- Lower half of the gearbox that turns a robot vacuum's side brush at 150 rpm, 0.04 N·m, peak 0.2.
- Datum: brush axis and top of the chassis floor; x, y seen from above.
- Chassis: floor 2 mm thick with a 29.4 mm hole on the axis; screw posts at (11, −19.5), (19, 25) and (47, 15.5), tops at +10.6.
- Brush shaft: acetal, tapering from 6.8 mm at +1.8 to 6.7 at −5.5. A felt washer, 14 mm across, lies against the case at −5.5.
- Gears, 10 mm tall: tip diameters 25.4 on the axis, 24.8 at (15.8, 5.7), 20.2 at (31.1, 9.9). The last two turn on 2 mm pins that stand on the chassis.
- Lid at +12.4, carrying the motor at (34.5, −2.7); its screw heads hang inside, to 11.3 mm from that axis.
- Hair and dust below.
- 60,000 a year.

The case locates three axes, and is also the brush's main bearing. PA6 is tough, and it runs well against an acetal shaft, so no bush is needed. One moulding does it all.

The outline is a band drawn round the gears and motor screws, with 1.6 mm walls and a 1.8 mm floor. That leaves 10.6 mm for 10 mm gears. Walls lean 1° for release and meet the floor in a 0.8 mm radius.

Below the floor a tube 11 mm across carries the shaft over 7.3 mm. Its bore tapers from 7.35 to 7.2 mm, following the shaft, and it ends on the felt, which keeps dust out. Round it a 29 mm collar enters the chassis's 29.4 mm hole and centres the case.

The pins' holes go straight through the floor, because the chassis closes them. Their chamfered mouths ease the pins in. Three ears, 1.8 mm thick, rest on the posts, so the same screws can hold the lid.

The part in FreeCAD (millimetres):

```python
"""Side gear case, in the robot's coordinates: the brush axis stands at BRUSH, and the top of the chassis floor is at z = FLOOR."""

import math
import FreeCAD as App
import Part
from FreeCAD import Vector

THIN = 1.8  # cases and covers
DRAFT, CASE_DRAFT = 0.6, 1  # tall walls, small cases
SCREW_CLEAR = 3.2
PIN_SOCKET = 2.06
SOCKET_LEAD_IN = 0.4  # chamfers at the mouths of the sockets that find their pins blind
FLOOR = 24
PINION_TEETH = 13
STAGES = [(0.5, 30), (0.5, 39), (0.6, 40), (0.7, 35)]  # module and teeth of each stage's wheel; this gearbox leaves out the first
CENTRES = [module * (teeth + PINION_TEETH) / 2 for module, teeth in STAGES]
GEAR_ROOM = 10.6
THRUST_RING = 3.6
GATE_GROOVE, GATE_GROOVE_D = 0.5, 8  # in the wall that the gate's stub runs past
BRUSH = (-99, -91)
DISH_Z = 19.5
COLLAR_D = 29
SIDE_TRAIN = [20, 15, -75]  # directions from the output back to the motor
SIDE_SCREWS = [(-88, -110.5), (-80, -66), (-52, -75.5)]
SIDE_TOP = FLOOR + THIN + GEAR_ROOM
SIDE_SHAFT = 7


def polar(radius, angle, about=(0, 0)):
    return about[0] + radius * math.cos(math.radians(angle)), about[1] + radius * math.sin(math.radians(angle))


def hull(discs, z):
    """The outline that a band takes round discs (x, y, radius), which are listed anticlockwise."""
    runs = []
    for (x0, y0, r0), (x1, y1, r1) in zip(discs, discs[1:] + discs[:1]):
        out = math.degrees(math.atan2(y1 - y0, x1 - x0) - math.acos((r0 - r1) / math.hypot(x1 - x0, y1 - y0)))
        runs.append((Vector(*polar(r0, out, (x0, y0)), z), Vector(*polar(r1, out, (x1, y1)), z), out))
    edges = []
    for k, (x, y, r) in enumerate(discs):
        middle = runs[k - 1][2] + (runs[k][2] - runs[k - 1][2]) % 360 / 2
        edges.append(Part.Arc(runs[k - 1][1], Vector(*polar(r, middle, (x, y)), z), runs[k][0]).toShape())
        edges.append(Part.LineSegment(runs[k][0], runs[k][1]).toShape())
    return Part.Wire(edges)


def slot(a, b, width, z):
    return hull([(*a, width / 2), (*b, width / 2)], z)


def cylinder(d, at, z0, z1):
    return Part.makeCylinder(d / 2, z1 - z0, Vector(*at, z0))


def taper(d, at, z0, z1, draft):
    """A round boss or bore that has its diameter at z0 and changes by the draft on the way down to z1."""
    height = z0 - z1
    return Part.makeCone(d / 2, d / 2 - height * math.tan(math.radians(draft)), height, Vector(*at, z0), Vector(0, 0, -1))


def side_axes():
    """The side brush's output, its two idle gears and its motor."""
    axes = [BRUSH]
    for distance, angle in zip(CENTRES[:0:-1], SIDE_TRAIN):
        axes.append(polar(distance, angle, axes[-1]))
    return axes


def side_case_outline(z, inset=0):
    out, third, second, motor = side_axes()
    discs = [(*out, 15.2), (*motor, 13.5), (*second, 12.6), (*third, 15)]
    return hull([(x, y, r - inset) for x, y, r in discs], z)


def side_case_body(z0, z1, inset=0):
    """The case's outline stands at z0 and narrows by the draft on the way down to z1."""
    narrowing = (z0 - z1) * math.tan(math.radians(CASE_DRAFT))
    return Part.makeLoft([side_case_outline(z0, inset), side_case_outline(z1, inset + narrowing)], True, True)


def side_ears():
    third = side_axes()[1]
    ears = []
    for at in SIDE_SCREWS:
        outline = slot(at, [(3 * a + b) / 4 for a, b in zip(at, third)], 7.4, SIDE_TOP - THIN)
        ears.append(Part.Face(outline).extrude(Vector(0, 0, THIN)))
    return ears


case = side_case_body(SIDE_TOP, FLOOR).multiFuse(side_ears()).removeSplitter()

# A pocket whose walls meet its floor in a radius
basin = side_case_body(SIDE_TOP, FLOOR + THIN, 1.6)
rim = [e for e in basin.Edges if all(abs(v.Z - FLOOR - THIN) < 1e-3 for v in e.Vertexes)]
case = case.cut(basin.makeFillet(0.8, rim))

collar = taper(COLLAR_D, BRUSH, FLOOR, DISH_Z - 1, CASE_DRAFT).cut(
    taper(COLLAR_D - 2.6, BRUSH, FLOOR, DISH_Z - 1, -CASE_DRAFT))
hub = taper(SIDE_SHAFT + 4, BRUSH, FLOOR, DISH_Z - 1, CASE_DRAFT)
case = case.multiFuse([collar, hub]).removeSplitter()

cuts = [taper(SIDE_SHAFT + 0.35, BRUSH, FLOOR + THIN, DISH_Z - 2, DRAFT)]
for at in side_axes()[1:3]:
    cuts.append(cylinder(PIN_SOCKET, at, FLOOR, SIDE_TOP))  # the chassis closes them
    cuts.append(Part.makeCone(PIN_SOCKET / 2, PIN_SOCKET / 2 + SOCKET_LEAD_IN, SOCKET_LEAD_IN,
                              Vector(*at, FLOOR + THIN - SOCKET_LEAD_IN)))
# Round a pin's thrust face, it clears the gate on the end of its gear
second = side_axes()[2]
cuts.append(cylinder(GATE_GROOVE_D, second, FLOOR + THIN - GATE_GROOVE, FLOOR + THIN).cut(
    cylinder(THRUST_RING, second, FLOOR + THIN - GATE_GROOVE, FLOOR + THIN)))
for at in SIDE_SCREWS:
    cuts.append(cylinder(SCREW_CLEAR, at, FLOOR, SIDE_TOP))
for tool in cuts:
    case = case.cut(tool)

result = case.removeSplitter()
Part.show(result)
```
